- This tube joins an injector's motor body to its glass holder and surrounds the plunger wire.
- Datum: the body's front face, on the axis.
- Behind it: a 13 mm pilot bore 1.7 mm deep, then an M12 x 1 internal thread to 16.9 mm.
- Inside: a 6.5 mm wire clamp travels to 28 mm ahead. A 7.44 mm guide insert sits from 30.5 to 38.5 mm, and a 1.59 mm tube from 34 to 83 mm.
- Front end, 87.5 mm ahead: a 5.3 mm spacer flange rests on it. Behind that, a seal stack 4 mm long and up to 3.96 mm across, then a 2.92 mm shank 3 mm long.
- The glass holder screws on with M6 x 0.5, reaching back to 80 mm.
- Loads: the holder's thread presses the flange on the front end with 55 N; 5 N sideways, 95 mm ahead.
- Unscrewed by hand for service. Make 400 a year.

Everything in this part shares one axis, so it is turned from 6061. The slim end is turned against the tailstock, then held in a collet for the hub.

A 7.5 mm bore from the rear clears the wire clamp by 0.5 mm a side and takes the guide insert. It leaves a 1.4 mm wall in the 10.3 mm tube. Ahead of it, 3 mm is enough for tube and shank, and leaves metal for the small nose. A pocket 4 mm across and 4 mm deep holds the seal stack, so the end face sets how far the spacer can press.

At the rear, a 12.96 mm pilot centres the barrel before the M12 x 1 thread pulls its shoulder home. The hub is 17.8 mm across and gives the fingers a grip.

The nose bends most at its 5.2 mm undercut, where 5 N at 17 mm gives 85/12.3 = 7 MPa. The 55 N squeezes only the nose ahead of it, with 55/9.5 = 6 MPa at the end. Both are low for 6061.

The model, in build123d:

```python
"""Barrel. The body's front face, the datum, lies at z = -45.5; ahead of it is toward -z."""

import math
from build123d import *

POINT = math.tan(math.radians(20))  # a 140 degree drill's point
NECK_D = 17.8
NECK_END = -45.5
PILOT_D = 13
NECK_THREAD = 12
TUBE_D = 10.3
HUB_Z = -52
BARREL_FRONT = -123.5
NOSE_THREAD = 6
THREAD_END, NOSE_END, NOSE_PILOT = -131, -133, 5.3
BARREL_BACK, BARREL_BORE, BORE_END, WIRE_WAY, POCKET_D, POCKET_Z = -30.5, 7.5, -106, 3, 4, -129


def outline(plane, points):
    """A sketch through points; a third number rounds that corner."""
    with BuildSketch(plane) as sketch:
        Polygon(*[p[:2] for p in points], align=None)
        for p in (p for p in points if len(p) > 2):
            fillet(sketch.vertices().sort_by_distance((p[0], p[1], 0))[0], p[2])
    return sketch.sketch


def turned(points, mode=Mode.ADD):
    """Half a section, as (radius, z), turned about z."""
    revolve(outline(Plane.XZ, points), Axis.Z, mode=mode)


r, hub, bore, nose = TUBE_D / 2, NECK_D / 2, BARREL_BORE / 2, NOSE_THREAD / 2
with BuildPart() as barrel:
    turned([(POCKET_D / 2, NOSE_END), (NOSE_PILOT / 2 - 0.1, NOSE_END), (NOSE_PILOT / 2, NOSE_END + 0.1), (NOSE_PILOT / 2, THREAD_END), (nose, THREAD_END + 0.35),
            (nose, BARREL_FRONT - 1.6), (nose - 0.4, BARREL_FRONT - 1.6), (nose - 0.4, BARREL_FRONT), (r - 0.4, BARREL_FRONT), (r, BARREL_FRONT + 0.4),
            (r, HUB_Z - 2, 5), (hub, HUB_Z + 0.4), (hub, NECK_END), (PILOT_D / 2 - 0.02, NECK_END), (PILOT_D / 2 - 0.02, NECK_END + 1.4), (NECK_THREAD / 2 - 0.7, NECK_END + 1.4), (NECK_THREAD / 2 - 0.7, NECK_END + 3),
            (NECK_THREAD / 2, NECK_END + 3), (NECK_THREAD / 2, BARREL_BACK - 0.7), (NECK_THREAD / 2 - 0.7, BARREL_BACK), (bore + 0.4, BARREL_BACK), (bore, BARREL_BACK - 0.4), (bore, BORE_END),
            (WIRE_WAY / 2, BORE_END - (bore - WIRE_WAY / 2) * POINT), (WIRE_WAY / 2, POCKET_Z), (POCKET_D / 2, POCKET_Z)])

result = barrel.part
```
